Hold two AAA cells (10.5 × 44.5 mm at most), side by side in series, and a slide switch in a toy's base. A reversed cell must not close the circuit. 100,000 a year.

Datum: the base plate's top, at the middle of its 25.4 × 54.9 mm window; x left, y rear, z up. Room below: to z −12, with leads. The lid lies on z 2.1, with ribs that reach 1.5 mm down between the cells and inside the tub's ends, and two hooks, 5 mm wide, that go down past the tub's left side at y ±12; its M2.5 nut is in the plate at (−17.6, −1.5). Pilots for 2.3 × 8 mm screws: (−17.6, −14), (−17.6, 11).

A can stands above, axis (−9, −6): foot 51 mm across at z 3.3, 66 mm at 12.3. Inside the foot its base is hollow: 47 mm across at z 3.3, 45 at 6.3, 28 at 10.9.

Contacts: 0.15 mm spring strip, 8 mm high. Rear: two, 8 mm wide, with 3.2 mm solder tags below. Front: one, 19.2 mm wide. Leaves give 0.8 mm.

Switch: 8.6 × 4.4 × 4 mm, front face at (−22, 25), pins forward, knob rearward, 2 mm travel.

The can and the lid leave only 2.1 mm above the plate, so the cells have to hang through the window. I mould an ABS tub, 10.7 mm deep inside with 1.4 mm walls, which rests on the plate by ears and a ledge. Two ears take the screws, whose heads reach z 5.9 in the can's hollow base, and a third covers the nut and guides the lid's screw.

At each plus end two shoulders stand 4.8 mm apart. The cell's nub passes between them and reaches the leaf, but a flat end stops 0.4 mm short of it, so a reversed cell closes no circuit. At the minus ends similar stops catch the cell before it can flatten the leaf. They don't catch a reversed cell: its nub passes between them and presses the leaf up to 2.2 mm back, where the stops allow a flat end 1.5, so the leaf may stay a little bent. Try this on the first contacts. Signs are sunk into the floor.

The contacts slide down into narrow slots, and holes let their tags through to the leads. Saddles keep the cells from rolling.

The switch goes into a hood from below, and the plate shuts it in, so it needs no screws. The hood stands at the rear right, where the can's heel curves away above it.

CAD program (build123d, mm):

```python
"""Battery case. Sunk into the base plate, with a hood for the switch at the rear. The plate's top, the brief's z 0, is at z = 32 here."""

from math import radians, tan
from build123d import *

DRAFT = 0.6  # ribs, posts and bores
SHUT_OFF = 3.5  # windows and slits, where steel meets steel
SCREW_CLEAR = 2.6
CAN_Z = 35.3
PLATE_TOP = 32
CELL_L = 44.3
CELL_NUB = 1.2
CELL_X = 5.6
CASE_X, CASE_Y, CASE_WALL, CASE_DEPTH, LID_T = 11.15, 25.9, 1.3, 10.7, 1.2
CASE_TOP = CAN_Z - LID_T
CASE_FLOOR = CASE_TOP - CASE_DEPTH
CASE_Z, CELL_Z = CASE_FLOOR - 1.2, CASE_FLOOR + 5.25
EAR_X, EAR_D, EAR_H = -17.6, 6, 4
CASE_EARS, LID_EAR = ((EAR_X, -14), (EAR_X, 11)), (EAR_X, -1.5)
LID_SCREW_D = 2.5
CONTACT_T = 0.15
CONTACT_W = 8
CONTACT_H = 8
TAG_W = 3.2
CONTACT_Y = CASE_Y - 0.1
BRIDGE_W = CONTACT_W + 2 * CELL_X
LEAF_PRESS = 0.8
STOP_GAP, LEAF_STOP = 4.8, 1.5  # only the nub passes between the stops at a plus end; those at a minus end catch the cell when the leaf is back so far
SIGN_L, SIGN_W, SIGN_DEEP = 5, 1, 0.25  # plus and minus signs
SWITCH_AT = (-22, 25)
SWITCH_SIZE = (8.6, 4.4, 4)
SWITCH_PIN = 3.5
SWITCH_TRAVEL = 2
KNOB = (2, 8)
KNOB_SLOT = KNOB[0] + SWITCH_TRAVEL + 0.9, (SWITCH_SIZE[2] + KNOB[0]) / 2 + 0.3


def slope(height, draft=DRAFT):
    return abs(height) * tan(radians(draft))


def about(middle, size):
    return middle - size / 2, middle + size / 2


def level(z0, z1, at=(0, 0)):
    """The sketch plane at z0 that faces z1."""
    return Plane((*at, z0), x_dir=(1, 0, 0), z_dir=(0, 0, 1 if z1 > z0 else -1))


def post(d, z0, z1, at=((0, 0),), draft=DRAFT, mode=Mode.ADD):
    """Round posts or holes at the given places, d across at z0, that narrow toward z1."""
    with BuildSketch(level(z0, z1)) as plan:
        Circle(d / 2)
    extrude([Pos(*spot) * plan.sketch.face() for spot in at], abs(z1 - z0), taper=draft, mode=mode)


def wall(xs, ys, z0, z1, draft=DRAFT, r=0, turns=(0,), mode=Mode.ADD):
    """A wall or pocket that spans xs and ys at z0 and narrows toward z1; turns repeats it about the z axis."""
    size = abs(xs[1] - xs[0]), abs(ys[1] - ys[0])
    with BuildSketch(level(z0, z1, (sum(xs) / 2, sum(ys) / 2))) as plan:
        RectangleRounded(*size, r) if r else Rectangle(*size)
    extrude([Rot(0, 0, turn) * plan.sketch.face() for turn in turns], abs(z1 - z0), taper=draft, mode=mode)


def outline(points, plane=Plane.XY):
    """A sketch through (u, v) or (u, v, corner radius)."""
    with BuildSketch(plane) as sketch:
        Polygon(*[p[:2] for p in points], align=None)
        for u, v, r in (p for p in points if len(p) == 3):
            fillet(sketch.vertices().sort_by_distance((u, v, 0))[0], r)
    return sketch.sketch


def notch(d, origin, axis, length, lead_in=0):
    """A seat for a cell: round below and open above; lead_in, not used here, would flare it."""
    with BuildSketch(Plane(origin, Vector(0, 0, 1).cross(Vector(axis)), axis)) as seat:
        Circle(d / 2)
        Rectangle(d, d, align=(Align.CENTER, Align.MIN))
        if lead_in:
            Polygon((-d / 2, d / 2 - lead_in), (d / 2, d / 2 - lead_in), (d / 2 + 2 * lead_in, d / 2 + lead_in), (-d / 2 - 2 * lead_in, d / 2 + lead_in), align=None)
    extrude(seat.sketch, length / 2, both=True, mode=Mode.SUBTRACT)


def sign(plus, at, z0, z1, mode=Mode.ADD):
    """A plus or minus sign."""
    for size in ((SIGN_L, SIGN_W), (SIGN_W, SIGN_L))[:1 + plus]:
        wall(about(at[0], size[0]), about(at[1], size[1]), z0, z1, 10, mode=mode)


CONTACTS = ((1, -CELL_X, CONTACT_W), (1, CELL_X, CONTACT_W), (-1, 0, BRIDGE_W))  # end, middle, width
CELLS = ((-CELL_X, 1), (CELL_X, -1))  # middle, and the end where its plus is
HOOD_Y = (SWITCH_AT[1] - SWITCH_PIN - 1, SWITCH_AT[1] + SWITCH_SIZE[1] + 1.5)


def hood_slots():
    """The notches in the switch hood, for the leads in front and the knob behind."""
    with BuildPart() as slots:
        wall(about(SWITCH_AT[0], KNOB_SLOT[0]), (HOOD_Y[0] - 0.3, HOOD_Y[1] + 0.3), PLATE_TOP, PLATE_TOP + KNOB_SLOT[1], SHUT_OFF)
    return slots.part


outer = about(0, 2 * (CASE_X + CASE_WALL) + 0.2), about(0, 2 * (CASE_Y + CASE_WALL) + 0.2)
(switch_x, switch_y), (width, depth, height) = SWITCH_AT, SWITCH_SIZE
with BuildPart() as case:
    wall(*outer, PLATE_TOP, CASE_TOP, r=1.5)
    wall(*outer, PLATE_TOP, CASE_Z, r=1.5)
    # Two ears for its screws, one that covers the lid's nut, and a ledge on the far side
    for x, y in (*CASE_EARS, LID_EAR):
        wall((x, -CASE_X), about(y, EAR_D - 1), PLATE_TOP, CASE_TOP)
    post(EAR_D, PLATE_TOP, PLATE_TOP + EAR_H, CASE_EARS)
    post(SCREW_CLEAR + 0.1, PLATE_TOP + EAR_H, PLATE_TOP, CASE_EARS, mode=Mode.SUBTRACT)
    post(EAR_D + 1.4, PLATE_TOP, CASE_TOP, [LID_EAR])
    post(LID_SCREW_D + 0.4, CASE_TOP, PLATE_TOP, [LID_EAR], mode=Mode.SUBTRACT)
    wall((CASE_X, outer[0][1] + 1.5), about(0, 14), PLATE_TOP, PLATE_TOP + 1.3, r=1)
    # Switch hood: the switch goes in from below, and the plate shuts it in
    wall(about(switch_x, width + 3), HOOD_Y, PLATE_TOP, PLATE_TOP + height + 1.4, r=1)
    wall((switch_x, -CASE_X), (HOOD_Y[0] + 1, CASE_Y - 0.3), PLATE_TOP, CASE_TOP)
    wall(about(switch_x, width + 0.2), (switch_y - 0.1, switch_y + depth + 0.1), PLATE_TOP, PLATE_TOP + height + 0.05, mode=Mode.SUBTRACT)
    wall(about(switch_x, width - 1.4), (HOOD_Y[0] + 0.9, switch_y + 1), PLATE_TOP, PLATE_TOP + height + 0.05, mode=Mode.SUBTRACT)
    add(hood_slots(), mode=Mode.SUBTRACT)
    # Room for the cells, with saddles
    wall(about(0, 2 * CASE_X), about(0, 2 * CASE_Y), CASE_TOP, CASE_FLOOR, mode=Mode.SUBTRACT)
    for y in (-11, 11):
        wall(about(0, 2 * CASE_X + 0.4), about(y, 1), CASE_FLOOR, CELL_Z - 2)
        for x, _ in CELLS:
            notch(10.5, (x, y, CELL_Z), (0, 1, 0), 2)
    # At each end of a cell its sign, and a stop on either side of the leaf
    for x, plus_end in CELLS:
        for end, stop in ((plus_end, CELL_L / 2 - CELL_NUB), (-plus_end, CELL_L / 2 - LEAF_PRESS + LEAF_STOP)):
            sign(end == plus_end, (x, end * 16), CASE_FLOOR, CASE_FLOOR - SIGN_DEEP, Mode.SUBTRACT)
            for side in (-1, 1):
                wall((x + side * STOP_GAP / 2, x + side * (STOP_GAP / 2 + 1.3)), (end * stop, end * (CONTACT_Y - 1)), CASE_FLOOR, CASE_FLOOR + CONTACT_H)
    for end in (-1, 1):
        wall(about(0, 2 * CELL_X - STOP_GAP - 1), (end * (CONTACT_Y - 2.3), end * (CONTACT_Y - 1)), CASE_FLOOR, CASE_FLOOR + CONTACT_H)
    # Slots that grip the edges of the contacts, and holes for their tags
    for end, x, span in CONTACTS:
        for side in (-1, 1):
            wall((x + side * (span / 2 - 0.7), x + side * (span / 2 + 1.9)), (end * (CONTACT_Y - 1.4), end * (CASE_Y + 0.3)), CASE_FLOOR, CASE_FLOOR + CONTACT_H)
    for end, x, span in CONTACTS:
        front, flare = CONTACT_Y - CONTACT_T - 0.05, slope(CASE_DEPTH)
        slot = [(front, CASE_FLOOR), (CONTACT_Y, CASE_FLOOR), (CONTACT_Y + flare, CASE_TOP), (front - flare, CASE_TOP)]
        extrude(outline([(end * y, z) for y, z in slot], Plane.YZ.offset(x)), span / 2 - 0.03, both=True, mode=Mode.SUBTRACT)
        if end > 0:
            wall(about(x, TAG_W + 0.4), (CONTACT_Y - 1, CONTACT_Y), CASE_FLOOR, CASE_Z, 0, mode=Mode.SUBTRACT)

result = case.part
```
